Design the nose of a 16 kg drone. It closes the fuselage tube and carries a camera turret underneath.

Datum: tube axis at the tube's front edge.
- Tube: outside 130, bore 126. A sealing sleeve, bore 122.6, lies 10.5 to 20.5 behind the edge. Six M3 holes lie 6 behind it, at ±38, ±103 and ±160 degrees from the top.
- Turret: vertical axis 167 ahead. Its mounting plate, 102.6 across with an O-ring for a 103 bore, comes up from below against a face at z 0.4. Two M4 screws, at x ±36, z 10, enter its lugs from behind; the lugs' rear faces lie 162 ahead. Below turns a body of 66 radius about z -98, with a neck 99.6 across that reaches up to z -26.
- Airspeed probe: 6 in diameter, at z 20, pointing ahead.
- Vent: a membrane plug, 5 in diameter with a head of 9, on top, 195 ahead; its head seats at z 49.5.
- Inside, on a level floor: boxes of 38 x 38 x 14 and 22 x 26 x 11.

At launch the turret pulls aft with 69 N at z -98. Rain, salt spray. 30 yearly.

A streamlined shell with a round well, a floor and a sealed spigot would take several moulded parts. At 30 a year I print it whole in nylon and paint it. The outer wall is 1.8 mm, and thins to about 1.1 mm round the blunt tip.

The spigot steps down behind the screws, so its O-ring never touches their holes. The 2.5 mm cord has 2 mm of room in the sleeve, a squeeze of 20%. Six bosses hold threaded inserts for the M3 screws.

The turret's well has a bore of 103 mm and a 2 mm wall; where it stands out below the shell the wall is 1.8 mm, and 1 mm at the mouth. The plate stops under a 3 mm lip with a 96 mm opening. At launch the turret tips about the lip's aft edge: 69 N x 98 mm / 43 mm = 157 N, or about 80 N on each screw. Each ear is 4 mm thick, so the screw bears on it with 5 MPa. But each screw pulls 16 mm inside the well's wall: on the lip alone, 5.5 x 3 mm on either side of the ear, 80 N x 16 mm = 1300 N mm would twist it to about 50 MPa, where printed nylon shears at about 30. So each ear has a solid foot, centred on it, 20 mm long and as high as the ear, that fills the space from the lip's edge to the outer wall. Where the ear leaves its foot it is 4 x 15.6 mm, and 80 N x 12 mm = 960 N mm bends it with 6 MPa. The foot stands on the well's wall, and the outer wall, some 4 mm further out, holds it down: 80 N x 20 mm / 4 mm = 400 N, or 10 MPa on 20 x 2 mm of the well's wall. Below, the well flares out to clear the turning body.

The boxes sit on a 3 mm shelf, 44 mm wide, with a rib under its middle.

The part in build123d (millimetres):

```python
"""Nose. It points to +y, with z up from the tube's axis; the tube's front edge lies at y = 678."""

from build123d import *

GLUE = 0.1  # bond line
BODY_R = 65
BODY_WALL = 2
BODY_FRONT = 678
BORE_R = BODY_R - BODY_WALL
END_SCREWS, END_SCREW_IN, END_SPIGOT, SEAL_IN = (38, 103, 160, -160, -103, -38), 6, 20, 16.5
LINER_IN = 10.5
LINER_R = 61.3
SEAL_ROOT = 59.3
CORD_GROOVE = 3.4
NOSE_ROWS = [(BODY_FRONT, 65, -65, 65), (700, 64.8, -64.8, 64.8), (725, 64.3, -64.3, 64.3), (755, 63.3, -63.2, 63.1), (785, 61.8, -61.4, 61.3), (815, 59.6, -58.8, 58.8), (845, 56.5, -54.8, 55.6), (870, 52.5, -49, 52.4),
             (895, 46.3, -39.5, 48.4), (915, 39.2, -28, 44.3), (930, 32, -16.5, 40.3), (942, 24.3, -5, 36), (949, 18, 3, 32.5), (953, 12.6, 8.5, 29.7), (955, 8.5, 12, 27.5)]  # y, half width, bottom, top
NOSE_WALL = 1.8
NOSE_SEAM = 696
PITOT_Z = 20
VENT_Y = 873
VENT_Z = 52
TURRET_Y = 845
TURRET_Z = -98
NECK_D = 100
NECK_TOP = 72
PAN_FLANGE = (92, 16, 19)
DAMPER_SET = 4.4
PLATE_T, PLATE_LUG_X, PLATE_LUG_Z, PLATE_LUG, NOSE_EAR = 3, 36, 10, 5, 4  # the turret comes out whole, once two screws in the nose are out
EAR_FOOT = 20  # length of the foot that ties each ear to the outer wall
SIDES = (1, -1)
UP = (0, 0, 1)
RIGHT = (1, 0, 0)
AHEAD = (0, 1, 0)
CUT = Mode.SUBTRACT


def block(xs, ys, zs, mode=Mode.ADD):
    with Locations((sum(xs) / 2, sum(ys) / 2, sum(zs) / 2)):
        Box(abs(xs[1] - xs[0]), abs(ys[1] - ys[0]), abs(zs[1] - zs[0]), mode=mode)


def boss(at, way, d, length, mode=Mode.ADD):
    with Locations(Plane(at, z_dir=way)):
        Cylinder(d / 2, length, align=(Align.CENTER, Align.CENTER, Align.MIN), mode=mode)


def bore(at, way, d, length):
    boss(at, way, d, length, CUT)


def spun(points, axis=Axis.Z, mode=Mode.ADD):
    """Revolves (radius, place along the axis) about Z or Y."""
    with BuildSketch(Plane.XZ if axis == Axis.Z else Plane.XY) as profile:
        Polygon(*points, align=None)
    revolve(profile.sketch, axis, mode=mode)


def plus(half):
    return (-half, half)


def on_body(angle, y, r=BODY_R):
    """A place on the fuselage, z outward."""
    return Rot(0, angle, 0) * Pos(0, y, r)


def radial_hole(angle, y, d, outer=BODY_R + 3, depth=8):
    with Locations(on_body(angle, y, outer)):
        Cylinder(d / 2, depth, align=(Align.CENTER, Align.CENTER, Align.MAX), mode=CUT)


def spigot_profile(seam, way):
    """Enters the fuselage tube; its stepped end, with the O-ring's groove, enters the liner."""
    r, step, end, inner = BORE_R - 0.2, LINER_IN - 0.5, LINER_R - 0.2, SEAL_ROOT - 1.4
    near, far = (SEAL_IN + y for y in plus(CORD_GROOVE / 2))
    return [(a, seam + way * b) for a, b in ((r, 0), (r, step - 1), (r - 1, step), (end, step), (end, near), (SEAL_ROOT, near), (SEAL_ROOT, far), (end, far), (end, END_SPIGOT - 0.5), (end - 0.5, END_SPIGOT),
                                             (inner, END_SPIGOT), (inner, step + 3), (59.5, step + 1))]


def rim_inserts(angles, y):
    """Bosses with blind holes."""
    for angle in angles:
        with Locations(on_body(angle, y, 57.5)):
            Cylinder(4.5, 6)
        radial_hole(angle, y, 4, BORE_R + 1, 6.3)
        radial_hole(angle, y, 3.3, BORE_R, 7)


def nose_body(wall):
    rows = NOSE_ROWS[:-2] if wall else NOSE_ROWS
    return Solid.make_loft([Wire([Edge.make_ellipse(half - wall + 0.01, (high - low) / 2 - wall, Plane((0, y, (low + high) / 2), x_dir=RIGHT, z_dir=AHEAD))]) for y, half, low, high in rows])


PLATE_Z = TURRET_Z + NECK_TOP + PAN_FLANGE[2] + DAMPER_SET
NOSE_DECK, COLLAR_D = PLATE_Z + PLATE_T, NECK_D + 3
SHELF_Z, EAR_Y = NOSE_DECK + 3, -PLATE_LUG - NOSE_EAR

collar_z = TURRET_Z + 44

def flare(wall):
    with Locations((0, TURRET_Y, collar_z - 16)):
        Cone(COLLAR_D / 2 + 12 + wall, COLLAR_D / 2 - 0.5 + wall, 17, align=(Align.CENTER, Align.CENTER, Align.MIN), mode=CUT)

with BuildPart() as room:
    add(nose_body(NOSE_WALL))
    flare(2.5)
    bore((0, TURRET_Y, -80), UP, COLLAR_D + 4, 80 + SHELF_Z)
    block(plus(22), (715, TURRET_Y), (NOSE_DECK, SHELF_Z), CUT)  # shelf
    block(plus(1), (715, TURRET_Y), (-70, NOSE_DECK), CUT)
    for side in SIDES:  # the ears' feet
        block((side * PLATE_LUG_X, side * BODY_R), [TURRET_Y + EAR_Y + NOSE_EAR / 2 + y for y in plus(EAR_FOOT / 2)], (NOSE_DECK, PLATE_LUG_Z + 6), CUT)
    bore((0, 925, PITOT_Z), AHEAD, 11, 40)
    bore((0, VENT_Y, VENT_Z - 7), UP, 12, 20)
with BuildPart() as part:
    add(nose_body(0))
    boss((0, TURRET_Y, collar_z), UP, COLLAR_D + 3.6, 50)
    add(room.part, mode=CUT)
    bore((0, TURRET_Y, -80), UP, COLLAR_D, 80 + NOSE_DECK)
    bore((0, TURRET_Y, NOSE_DECK), UP, COLLAR_D - 7, PLATE_LUG_Z + 6)  # the lip's opening; it trims the feet too
    for side in SIDES:
        block((side * (PLATE_LUG_X - 6), side * (COLLAR_D / 2 + 2.5)), (TURRET_Y + EAR_Y, TURRET_Y - PLATE_LUG), (NOSE_DECK, PLATE_LUG_Z + 6))
        bore((side * PLATE_LUG_X, TURRET_Y + EAR_Y, PLATE_LUG_Z), AHEAD, 4.5, NOSE_EAR)
    flare(0)
    with Locations((0, TURRET_Y, collar_z)):
        Cone(COLLAR_D / 2 + 0.8, COLLAR_D / 2, 3, align=(Align.CENTER, Align.CENTER, Align.MIN), mode=CUT)  # leads the plate's O-ring in
    bore((0, 920, PITOT_Z), AHEAD, 6 + 2 * GLUE, 50)
    bore((0, VENT_Y, VENT_Z - 8), UP, 5 + 2 * GLUE, 20)
    bore((0, VENT_Y, VENT_Z - 2.5), UP, 9.4, 20)
    spun([(BODY_R - 0.6, NOSE_SEAM), (BODY_R + 1, NOSE_SEAM - 1), (BODY_R + 1, NOSE_SEAM + 1)], Axis.Y, CUT)
    spun([(59.5, BODY_FRONT + 3), (BODY_R - 1, BODY_FRONT + 6), (BODY_R - 1, BODY_FRONT), *spigot_profile(BODY_FRONT, -1)], Axis.Y)
    rim_inserts(END_SCREWS, BODY_FRONT - END_SCREW_IN)

result = part.part
```
